Between torso and left arm of a toy robot sits a hub that lets the arm swing from −45° to 170° about a sideways axis and lift from 0° to 85° about a fore-and-aft pin, 14 mm out from the torso's shoulder face. The torso offers an 8.25 mm hole, an inner seat 2.8 mm behind that face for an 8 × 1.5 mm O-ring, and on the rear side a stop rib from 5.95 mm outward, whose radial flanks are 2.8 mm apart there and 4 mm apart at 8.5 mm; the arm brings a 4 mm journal, a slot 9 mm wide with room for an 18.8 mm disc, ring faces 4.17 mm either side of the middle for two 4 × 1.5 mm O-rings, and a slot floor 5.05 mm below the pin on the inner side and 2.3 mm on the outer. A child may apply 1 N m about either axis or pull the arm with 70 N, and 100,000 hubs are needed a year.

Two axes at right angles in one small piece suggest a spigot for the swing and a flat tongue for the lift, moulded together in ABS.

The spigot is 8 mm across, with a flange inside the torso that squeezes its O-ring by 22%. A notch in the flange meets the rib at both ends of the swing: 139 N at 7.2 mm, on 2.55 × 2.3 mm, or 24 MPa. A 4.6 mm core keeps the spigot's wall near 1.7 mm, so that it doesn't sink. If it alone had to bend under 1 N m, it would see 1000/44 = 23 MPa.

The tongue is 8.6 mm thick and 18.4 mm round, pocketed from both faces down to a 1.8 mm web. Its eye, 6 mm long with a 4.25 mm bore, turns on the journal and squeezes a ring on each side. The neck's lower flank meets the slot's floor at 0°, and its upper flank is angled to meet it at 85°.

The part in CadQuery (millimetres):

```python
"""Left hub."""

import math
import cadquery as cq

SHOULDER_X = 36
LIFT_X = 14  # the lift pin, from the hub's face
RANGE = dict(swing=(-45, 170), lift=(0, 85))
DRAFT = 0.7
SLOPE = math.tan(math.radians(DRAFT))
PLAY = 0.25  # on the diameter of a moulded pivot
SMALL = dict(boss=4)
SWING_PIVOT = dict(d=8, cord=1.5, flange=5.7, lug=8.5, rib=4)
SQUEEZED, FLANGE = 0.78, 2.5  # share of the cord that is left; a flange's thickness
X, Y, Z = cq.Vector(1, 0, 0), cq.Vector(0, 1, 0), cq.Vector(0, 0, 1)


def level(axis, w):
    """The sketch plane across an axis, at w along it."""
    return cq.Plane(axis * w, Y if axis == X else X, Y * -1 if axis == Y else axis)


def outline(plane, points, grow=0):
    """A closed wire through counterclockwise corners (u, v) or (u, v, radius), moved outward by grow."""
    corners = [cq.Vector(*p[:2]) for p in points]
    sketch = cq.Workplane(plane)
    for k, (p, corner) in enumerate(zip(points, corners)):
        come = (corner - corners[k - 1]).normalized()
        go = (corners[(k + 1) % len(points)] - corner).normalized()
        corner = corner + (come + go).cross(Z) * (grow / (1 + come.dot(go)))
        if len(p) > 2:
            radius = p[2] + grow
            half = math.acos(come.dot(go)) / 2
            reach = radius * math.tan(half)
            start, end = corner - come * reach, corner + go * reach
            middle = corner + (go - come).normalized() * (radius / math.cos(half) - radius)
            sketch = sketch.lineTo(start.x, start.y).threePointArc((middle.x, middle.y), (end.x, end.y))
        elif k == 0:
            sketch = sketch.moveTo(corner.x, corner.y)
        else:
            sketch = sketch.lineTo(corner.x, corner.y)
    return sketch.close().val()


def prism(axis, points, tip, root, slope=SLOPE):
    """An outline at tip, which widens by its draft toward root."""
    wires = [outline(level(axis, tip), points), outline(level(axis, root), points, slope * abs(root - tip))]
    return cq.Workplane(obj=cq.Solid.makeLoft(wires, True))


def lathe(axis, place, profile):
    """A revolved feature from (radius, w) corners; the first and the last are joined to the axis."""
    base = level(axis, 0)
    turn = math.radians(37)
    out = base.xDir * math.cos(turn) + axis.cross(base.xDir) * math.sin(turn)
    corners = [(0, profile[0][1]), *profile, (0, profile[-1][1])]
    plane = cq.Plane(base.toWorldCoords(place), out, out.cross(axis))
    return cq.Workplane(plane).polyline(corners).close().revolve(360, (0, 0, 0), (0, 1, 0))


def pin(axis, place, d, tip, root, slope=SLOPE):
    """A round post or hole, d across at its tip, with draft toward its root."""
    return lathe(axis, place, [(d / 2, tip), (d / 2 + slope * abs(root - tip), root)])


def rod(axis, place, d, start, end):
    return lathe(axis, place, [(d / 2, start), (d / 2, end)])


def sector(radius, start, end):
    """Corners of a fan between two angles, to cut a flange's notch."""
    return [(0, 0), *((radius * math.cos(a), radius * math.sin(a)) for a in (math.radians(start + (end - start) * k / 4) for k in range(5)))]


def fan(axis, pivot, toward, travel, start, end):
    """The room that a stop rib sweeps."""
    half = math.degrees(math.atan(pivot["rib"] / 2 / pivot["lug"]))
    return prism(axis, sector(60, toward + travel[0] - half, toward + travel[1] + half), start, end, slope=0)


def flange(axis, pivot, seat, way, notch):
    """A spigot's flange beyond the seat's face. A notch (direction, travel) runs past a stop rib."""
    near = seat + way * SQUEEZED * pivot["cord"]
    far = near + way * FLANGE
    core, lug = pivot["d"] / 2 - 1, pivot["lug"]
    disc = lathe(axis, (0, 0), [(core, near - way * 0.06), (lug, near + way * 0.06), (lug, far - way * 0.15), (core, far)])
    hub = rod(axis, (0, 0), 2 * pivot["flange"], near - way * 2, far + way * 2)
    return disc.cut(fan(axis, pivot, *notch, near - way, far + way).cut(hub))


SHOULDER_SEAT = 33.2
TONGUE_D, TONGUE_HALF, EYE_HALF = 18.4, 4.3, 3
HUB_NECK = 5
SLOT_END = -2.3  # of the shoulder's slot, on the outer side


def hub_half(side):
    stop = math.radians(RANGE["lift"][1])
    corner = lambda x: (LIFT_X + x * math.cos(stop) - SLOT_END * math.sin(stop), x * math.sin(stop) + SLOT_END * math.cos(stop))
    neck = [(1.5, -HUB_NECK), (LIFT_X, -HUB_NECK), corner(5), corner(10), (LIFT_X - 6.5, 10, 6), (LIFT_X - 10.2, HUB_NECK), (1.5, HUB_NECK)]
    pocket = [(2.9, -3.2), (LIFT_X, -3.2), (LIFT_X, 7.8), (LIFT_X - 5.5, 7.8), (LIFT_X - 9, 3.2), (2.9, 3.2)]
    return (
        pin(Y, (LIFT_X, 0), TONGUE_D, side * TONGUE_HALF, 0)
        .union(prism(Y, neck, 0, side * TONGUE_HALF, slope=-SLOPE))
        .cut(pin(Y, (LIFT_X, 0), TONGUE_D - 3.4, side * 0.9, side * 6).union(prism(Y, pocket, side * 0.9, side * 6)))
        .union(pin(Y, (LIFT_X, 0), 7, side * EYE_HALF, 0))
        .cut(pin(Y, (LIFT_X, 0), SMALL["boss"] + PLAY, 0, side * 6))
    )


def make_left_hub():
    seat = SHOULDER_SEAT - SHOULDER_X
    radius = SWING_PIVOT["d"] / 2
    return (
        lathe(X, (0, 0), [(radius, seat - SWING_PIVOT["cord"]), (radius, 0), (10.5, 0.15), (10.5, 1.6), (9.4, 2.5), (3, 2.7)])
        .union(flange(X, SWING_PIVOT, seat, -1, (0, RANGE["swing"])))
        .union(hub_half(1))
        .union(hub_half(-1))
        .cut(pin(X, (0, 0), 4.6, 1, -8))
    )


result = make_left_hub()
```
